A small service door in a robot's skirt swings on an upright pivot. The pivot needs a fixed point under the chassis. Measure from the pivot axis, at the height where the pivot's shoulder ends.

- The pivot is a shoulder screw, 6 mm, that stands below this height. Its M5 end passes up through the part to a nut.
- The door's arm turns directly below this height.
- Chassis underside: 71.5 mm higher, with two M4 threads 34 mm behind the axis, 10 and 24 mm inboard of it.
- The skirt leans in toward its top. Outboard of the axis it leaves 7 mm at this height, 6 mm at 25 mm up and as little as 2.5 mm at the chassis.
- The drive wheel turns inboard of the part. Its outer face is 32.5 mm from the axis, and it reaches up to 36 mm above this height.
- A hand may press 20 N up or down on the door's front edge, 156 mm ahead.
- Damp air. One per robot, 2,000 a year.

The pivot sits lower than the chassis threads and ahead of them, so a Z of folded sheet joins them directly: a top flange under the chassis, an upright web 18 mm behind the axis and a lower leaf over the door's arm.

The leaf and the foot of the web are 35 mm wide. Higher up I cut away the outer 8 mm, because the skirt leans in there. The upper web is then 27 mm wide. The hand's 20 N acts 174 mm ahead of it, so 2.28 mm sheet sees 3,480/23.4 = 149 MPa, against 235 MPa for S235. Across the top flange's two screw holes only 18 mm are left. There 3,800/15.6 = 244 MPa would be too much without the screw heads' support, so this needs a test.

The outer edge of the leaf and the foot lies 5 mm outboard of the axis. At the foot's top, 25 mm up, the skirt leaves 6 mm, so the foot clears it by 1 mm. With 1 mm more at that edge, the foot would touch the skirt.

The leaf's hole is 5.1 mm. It passes the M5 thread but not the 6 mm shoulder, so the nut clamps the pivot to the leaf and the arm stays free. Laser cutting, two folds and powder coating need no special tool. The leaf's hole must be plugged during coating: 0.06 to 0.1 mm of powder a side would narrow it to between 4.98 and 4.9 mm, and the thread measures up to 4.98 mm.

The part in build123d (millimetres):

```python
"""Door bracket, in the robot's coordinates: the front is toward -y, outboard toward -x, up toward +z.
The pivot axis stands at x = -240, y = 0, and its shoulder ends at z = 135."""

import math
from build123d import *

THICK = 3.04
MEDIUM = 2.28
CLEAR = {3: 3.4, 4: 4.5, 5: 5.5, 6: 6.6, 8: 8.4}  # clearance holes
DOOR_PIVOT = (-240, 0)
DOOR_ARM_Z = (105, 135)
CHASSIS_TOP = 209.5
CHASSIS_Z = CHASSIS_TOP - THICK
UP = (0, 0, 1)
DOWN = (0, 0, -1)
CUT = Mode.SUBTRACT


def box(x0, x1, y0, y1, z0, z1):
    return Solid.make_box(abs(x1 - x0), abs(y1 - y0), abs(z1 - z0), Plane((min(x0, x1), min(y0, y1), min(z0, z1))))


def peg(start, along, d, length, taper=0.0):
    """A cylinder, or a cone that narrows by taper degrees."""
    plane = Plane(origin=start, z_dir=along)
    if taper:
        return Solid.make_cone(d / 2, d / 2 - length * math.tan(math.radians(taper)), length, plane)
    return Solid.make_cylinder(d / 2, length, plane)


def holes(starts, along, d, depth, taper=0.0):
    add([peg(start, along, d, depth, taper) for start in starts], mode=CUT)


def level(spots, z):
    return [(x, y, z) for x, y, *_ in spots]


def folded(points, gauge, plane, start, end):
    """Sheet bent along a middle line in the plane, to an inner radius of one gauge, from start to end across it."""
    with BuildPart() as part:
        with BuildSketch(plane.offset(start)):
            with BuildLine():
                FilletPolyline(*points, radius=1.5 * gauge)
            trace(line_width=gauge)
        extrude(amount=end - start, dir=plane.z_dir)
    return part.part


DOOR_BRACKET_SCREWS = [(-230, 34), (-216, 34)]

top, floor = CHASSIS_Z - MEDIUM / 2, DOOR_ARM_Z[1] + MEDIUM / 2
with BuildPart() as bracket:
    add(folded([(44, top), (18, top), (18, floor), (-8, floor)], MEDIUM, Plane.YZ, -245, -210))  # clears the skirt by 1 at the foot's top
    add(box(-250, -237, 0, 50, 160, 210), mode=CUT)
    holes(level(DOOR_BRACKET_SCREWS, CHASSIS_Z), DOWN, CLEAR[4], MEDIUM)
    holes([(*DOOR_PIVOT, DOOR_ARM_Z[1])], UP, 5.1, MEDIUM)

result = bracket.part
```
